- Base board of one spinning head; hood, tray and machinery all fix to it. x from the middle, y rearward.
- Rests on rails or a deck: M5 screws from above at x ±140, y 31.5 and 470.
- A drip tray lies on top, 362 wide, y -28.5 to 516.5. Nuts 7.9 across project 2 below it at (105, 465) and (90, 48).
- Eight steel bushes, 12 long, shank 14, with a flange 22 × 4 underneath: (±125, 76), (±125, 370), (±171, 22), (±171, 66). One may be pulled up with 930 N.
- M4 screws from above: (±162, 338), (±162, 440), (-122, 139), (-122, 291), (72, 226), (72, 294), and x 122 at y 207, 236, 284, 313.
- Hood sides lie against x ±185, M4 at y 100 and 440. The shorter of two hoods has front edges that slope from y -49 at the board's underside to -46.9 at its top. A drain box lies against y 520, M4 at x -37 and 97.
- A spout 66 wide at x 138 drops behind y 516.5, to 10 below the tray.
- DI water, peroxide. 300 a year.

Water may reach the board and many screws end in it, so it is 12 mm polypropylene, routed underside up. It measures 370 × 566, and its front edge, at y -46, stays just behind the shorter hood's.

The thickness equals the bushes' length. Their screws then clamp steel on steel and the plastic can't creep loose. Each bush has a 14.2 hole and a 22.2 seat, 4 deep, cut from below. The flange bears on about 222 mm², so 930 N gives 4.2 MPa.

The M4 screws from above get threads right through the board. Those for hood and drain box go 14 deep into the edges at mid-thickness, with 4 mm of plastic above and below.

Two 9 mm holes clear the tray's nuts, so the tray lies flat. A notch 72 wide and 8 deep in the rear edge gives the spout 3 mm at each side, and overflow falls past the board.

The model, in FreeCAD:

```python
"""Head board."""

import FreeCAD as App
import Part
from FreeCAD import Vector

PITCH = {3: 0.5, 4: 0.7, 5: 0.8, 6: 1, 8: 1.25, 10: 1.5, 12: 1.75}
CLEAR = {3: 3.4, 4: 4.5, 5: 5.5, 6: 6.6, 8: 9, 12: 12.5, 16: 16.5, 20: 20.5, 25: 25.5, 30: 30.5}
CORE = {size: round(size - pitch, 1) for size, pitch in PITCH.items()}  # tap drills
UP = Vector(0, 0, 1)
FRONT = Vector(0, -1, 0)
SIDES = (-1, 1)
PP = 12
THIN_PP = 8
RAIL_SCREW_X = 140
NOTCH_PLAY, NOTCH_R = 3, 5  # room beside the tray's spout, and the notch's corner radius
TRAY_EARTHS = [(105, 465), (90, 48)]
HOOD_W = 386
BOARD_W, BOARD_FRONT = HOOD_W - 2 * THIN_PP, -46
HEAD_BACK = 520
HOLD_DOWN_Y, HOOD_SCREW_Y = (31.5, 470), (100, 440)
BUSH_D, BUSH_FLANGE_D, BUSH_FLANGE_T, BUSH_PLAY = 14, 22, 4, 0.2  # 930 N of lift on a bush press its flange on the board with 4 MPa, the weight of the head's door with 0.6
WEIR_X = 138
BAFFLE_W = 66
BOARD_NOTCH = 8
MOUNT_X = 125
MOUNT_Y = (76, 370)
ARM_X = 171
ARM_POST_Y = (22, 66)
BRIDGE_SCREW_X = 162
BRIDGE_SCREW_Y = (338, 440)
STRIP_AT = (-122, 215)
POWER_STRIP_AT = (72, 260)
RELAY_AT = (122, 260)
RELAY_SCREWS = 24
SPLASH_SCREW_Y = 53
STRIP_SCREWS = 76
POWER_STRIP = (6, 9, 34)
BOX_X = 30
BOX_SIZE = (120, 64, 110)
BOX_EAR = 14


def level(points, z):
    return [(x, y, z) for x, y in points]


def drill(shape, diameter, depth, starts, way=UP):
    return shape.cut([Part.makeCylinder(diameter / 2, depth, Vector(*p), way) for p in starts])


def tap(shape, size, depth, starts, way=UP):
    """A blind thread, with its core drilled three pitches deeper."""
    shape = drill(shape, size, depth, starts, way)
    return drill(shape, CORE[size], depth + 3 * PITCH[size], starts, way)


HOLD_DOWNS = [(s * RAIL_SCREW_X, y) for s in SIDES for y in HOLD_DOWN_Y]
MOUNTS = [(s * MOUNT_X, y) for s in SIDES for y in MOUNT_Y]
ARM_POSTS = [(s * ARM_X, y) for s in SIDES for y in ARM_POST_Y]
BRIDGE_SCREWS = [(s * BRIDGE_SCREW_X, y) for s in SIDES for y in BRIDGE_SCREW_Y]
TERMINAL_SCREWS = [(x, y + s * pitch) for (x, y), pitch in ((STRIP_AT, STRIP_SCREWS), (POWER_STRIP_AT, POWER_STRIP[2]), (RELAY_AT, RELAY_SCREWS)) for s in SIDES]
SPLASH_SCREWS = [(RELAY_AT[0], RELAY_AT[1] + s * SPLASH_SCREW_Y) for s in SIDES]
BOX_SCREWS = [(BOX_X + s * (BOX_SIZE[0] + BOX_EAR) / 2, PP / 2) for s in SIDES]

board = Part.makeBox(BOARD_W, HEAD_BACK - BOARD_FRONT, PP, Vector(-BOARD_W / 2, BOARD_FRONT, 0))

notch_w = BAFFLE_W + 2 * NOTCH_PLAY
notch = Part.makeBox(notch_w, 2 * BOARD_NOTCH, PP, Vector(WEIR_X - notch_w / 2, HEAD_BACK - BOARD_NOTCH, 0))
notch = notch.makeFillet(NOTCH_R, [e for e in notch.Edges if e.BoundBox.ZLength > PP / 2])
board = board.cut(notch)  # the tray's spout drops through it

board = drill(board, CLEAR[5], PP, level(HOLD_DOWNS, 0))
board = drill(board, CLEAR[8], PP, level(TRAY_EARTHS, 0))
board = drill(board, BUSH_D + BUSH_PLAY, PP, level(MOUNTS + ARM_POSTS, 0))
board = drill(board, BUSH_FLANGE_D + BUSH_PLAY, BUSH_FLANGE_T, level(MOUNTS + ARM_POSTS, 0))
board = drill(board, 4, PP, level(BRIDGE_SCREWS + TERMINAL_SCREWS + SPLASH_SCREWS, 0))
for s in SIDES:
    board = tap(board, 4, 14, [(s * BOARD_W / 2, y, PP / 2) for y in HOOD_SCREW_Y], Vector(-s, 0, 0))
board = tap(board, 4, 14, [(x, HEAD_BACK, z) for x, z in BOX_SCREWS], FRONT)

result = board
Part.show(result)
```
